A child-sized reception robot carries its head on a thin sheet shelf. This part, left of the centre, takes the head's load from that shelf down to the spine; a mirrored one does the same on the right. Sizes are mm: x out from the centre plane, y behind the neck's axis, z above the floor.

- Spine: flat flange, outer face at x 36, top at z 445, with M4 threads at y −7 and 13, z 415 and 437.
- Shelf: underside at z 536, with clearance holes for M4 screws from above at x 44, y ±15.
- Computer board: its back face is at y −46; it needs M3 fixings on standoffs that end 8 mm behind that face, at x 46, z 440 and 496.
- A servo's horn, 20 across, turns with its face at x 38, centred on y 0, z 468.
- The arm's lead and plug cross at y 0, z 504.
- Load: 25 N down and 2.3 N m forward.
- 500 a year, indoors.

The load bends the part fore and aft, so a sheet standing on edge suits it: 2 mm 5052, laser-cut and bent, with no tooling to pay for at 500 a year. The plate lies on the spine's flange from x 36 to 38 and is 44 mm deep.

Two 22 mm windows clear the servo's horn and pass the arm's lead. At a window the section keeps 2 × (44³ − 22³) / (6 × 44) = 565 mm³, so 2.3 N m gives about 4 MPa; 5052-H32 yields near 190.

The top bends outward into a tab under the shelf. Its 5.4 mm holes take clinch nuts, since the screws come from above. They start only 1.3 mm from the bend, which would pull them out of round if they were laser-cut to size. So the laser cuts them at 3 mm, and they are drilled to 5.4 mm after bending, before the nuts are pressed in. The program draws the blank with its 3 mm holes first, for the laser's flat pattern, and then the drilled part. Two ears, 12 mm high, run forward from the plate's front edge and turn outward to x 52, where 4.2 mm holes take the computer's standoffs. The four holes at the spine are 4.5 mm, for M4 screws into its threads.

CAD program (build123d, mm):

```python
"""Left chest brace."""

import math
from functools import cache
from build123d import *

DRAFT = math.tan(math.radians(1.5))
NOD_Z = 619
SHOULDER_Z = 504
SHEET = 2
CLINCH = {3: (4.2, 6.3, 1.5), 4: (5.4, 7.9, 2)}  # hole, body and height of clinch nuts
MODULE = 1
WHEEL_TEETH = 42
PINION_TEETH = 30
GEAR_CENTRES = MODULE * (WHEEL_TEETH + PINION_TEETH) / 2
SHAFT_FLANGE = (36, 46, 52)
YOKE_REACH = 29
FRAME_Z = NOD_Z - YOKE_REACH - SHAFT_FLANGE[2]
STRUT_X = (36, 76)
STRUT_Y = 15
BRACE_Y, BRACE_FOOT, BRACE_REACH, BRACE_WINDOW = 22, 408, 52, 22  # half depth, lower end, and x of its tabs' ends
BRACE_EAR = (-40, 12)  # y and height of the ears that carry the computer
COMPUTER, COMPUTER_Z = (100, 64), 468
POWER_BOARD = (62, 64)
MOTION_BOARD = (70, 56)
BOARD_EDGE = 4


def across(y=0):
    """Sketches (x, z) at y; its heights run toward the front."""
    return Plane.XZ.offset(-y)


def grid(width, height, at=(0, 0)):
    return [(at[0] + i * width / 2, at[1] + j * height / 2) for i in (-1, 1) for j in (-1, 1)]


def rounded(corners, by=0, height=0):
    """A closed outline of lines and arcs from corners (u, v, radius), moved inward."""
    spots = [Vector(c[0], c[1], height) for c in corners]
    turn = math.copysign(1, sum(a.cross(b).Z for a, b in zip(spots, spots[1:] + spots[:1])))
    bends = []
    for k, corner in enumerate(corners):
        a, b = (spots[k] - spots[k - 1]).normalized(), (spots[(k + 1) % len(spots)] - spots[k]).normalized()
        angle = math.atan2(a.cross(b).Z, a.dot(b))
        p = spots[k] + Vector(-a.Y - b.Y, a.X + b.X) * (turn * by / (1 + a.dot(b)))
        r = max(corner[2] - by * math.copysign(1, angle * turn), 0.3) if corner[2:] and corner[2] else 0
        run = r * math.tan(abs(angle) / 2)
        bends.append((p - a * run, p + (b - a).normalized() * r * (1 / math.cos(angle / 2) - 1), p + b * run) if r else (p,))
    edges = []
    for bend, following in zip(bends, bends[1:] + bends[:1]):
        edges += [Edge.make_three_point_arc(*bend)] if len(bend) > 1 else []
        edges += [Edge.make_line(bend[-1], following[0])] if (bend[-1] - following[0]).length > 1e-5 else []
    return Wire(edges)


def prism(corners, start, end, at=Plane.XY, by=0, draft=DRAFT):
    """An extrusion that narrows from start to end by its draft, or widens if that is negative."""
    base = Plane(at.origin + at.z_dir * start, z_dir=at.z_dir * (end - start))
    bar = Solid.extrude(at * Face(rounded(corners, by, start)), at.z_dir * (end - start))
    flanks = [f for f in bar.faces() if abs(f.normal_at().dot(at.z_dir)) < 0.5]
    return bar.draft(flanks, base, math.degrees(math.atan(draft))) if draft else bar


def peg(start, way, length, d, draft=0):
    """A round pin or hole that widens from its start by its draft in degrees."""
    at = Plane(start, z_dir=way)
    return Solid.make_cone(d / 2, d / 2 + length * math.tan(math.radians(draft)), length, at) if draft else Solid.make_cylinder(d / 2, length, at)


BRACE_BOLTS, SHELF_BOLTS = grid(20, 22, (3, 426)), [(44, -15), (44, 15)]  # (y, z) into the spine's flange, and (x, y) through the shelf
CLINCH_HOLE, STANDOFF_HOLE = CLINCH[4][0], 4.2
CLINCH_CORE = 3  # what the laser cuts of the tab's holes, which lie close to its bend
POWER_HOLES, MOTION_HOLES, COMPUTER_HOLES = (grid(w - 2 * BOARD_EDGE, h - 2 * BOARD_EDGE) for w, h in (POWER_BOARD, MOTION_BOARD, COMPUTER))


def bent(path, t, start, end, at):
    """Sheet of thickness t along a path, bent to an inside radius of t, and drawn out from start to end."""
    points, sides = [Vector(*p) for p in path], ([], [])
    ways = [(q - p).normalized() for p, q in zip(points, points[1:])]
    for p, a, b in zip(points, [ways[0], *ways], [*ways, ways[-1]]):
        normal, turn = Vector(-a.Y - b.Y, a.X + b.X) / (1 + a.dot(b)), a.cross(b).Z
        for side, corners in zip((1, -1), sides):
            q = p + normal * (side * t / 2)
            corners.append((q.X, q.Y, 0 if a is b else t if side * turn > 0 else 2 * t))
    return prism(sides[0] + sides[1][::-1], start, end, at, draft=0)


def holes(at, spots, d, reach=3):
    """Holes through the sheet that lies at this plane."""
    return [peg(at.from_local_coords((u, v, -reach)), at.z_dir, 2 * reach, d) for u, v in spots]


@cache
def left_chest_brace_blank():
    """Laser-cut and bent, before the tab's holes are drilled to size. The windows clear the servo's idler horn and pass the arm's lead."""
    h, y, (front, high), top = SHEET / 2, BRACE_Y, BRACE_EAR, FRAME_Z - 1.5 * SHEET
    x, standoffs = STRUT_X[0] + h, [(u, v + COMPUTER_Z) for u, v in COMPUTER_HOLES if u > 0]
    with BuildPart() as piece:
        add(prism([(-STRUT_Y, BRACE_FOOT, 4), (y, BRACE_FOOT, 4), (y, top - 5), (-y, top - 5), (-y, BRACE_FOOT + 20, 10)], x - h, x + h, Plane.YZ, draft=0))
        add(bent([(x, top - 6), (x, top), (BRACE_REACH, top)], SHEET, -y, y, across()))
        add([bent([(x, 1 - y), (x, front + h), (BRACE_REACH, front + h)], SHEET, z - high / 2, z + high / 2, Plane.XY) for _, z in standoffs])
        add(holes(Plane.YZ.offset(x), [(0, SHOULDER_Z), (0, SHOULDER_Z - GEAR_CENTRES)], BRACE_WINDOW), mode=Mode.SUBTRACT)
        add([*holes(Plane.YZ.offset(x), BRACE_BOLTS, 4.5), *holes(Plane.XY.offset(top), SHELF_BOLTS, CLINCH_CORE), *holes(across(front), standoffs, STANDOFF_HOLE)], mode=Mode.SUBTRACT)
    return piece.part


@cache
def make_left_chest_brace():
    """Carries the spine's flange on up to the neck's shelf."""
    with BuildPart() as piece:
        add(left_chest_brace_blank())
        add(holes(Plane.XY.offset(FRAME_Z - 1.5 * SHEET), SHELF_BOLTS, CLINCH_HOLE), mode=Mode.SUBTRACT)  # drilled after bending
    return piece.part


result = make_left_chest_brace()
```
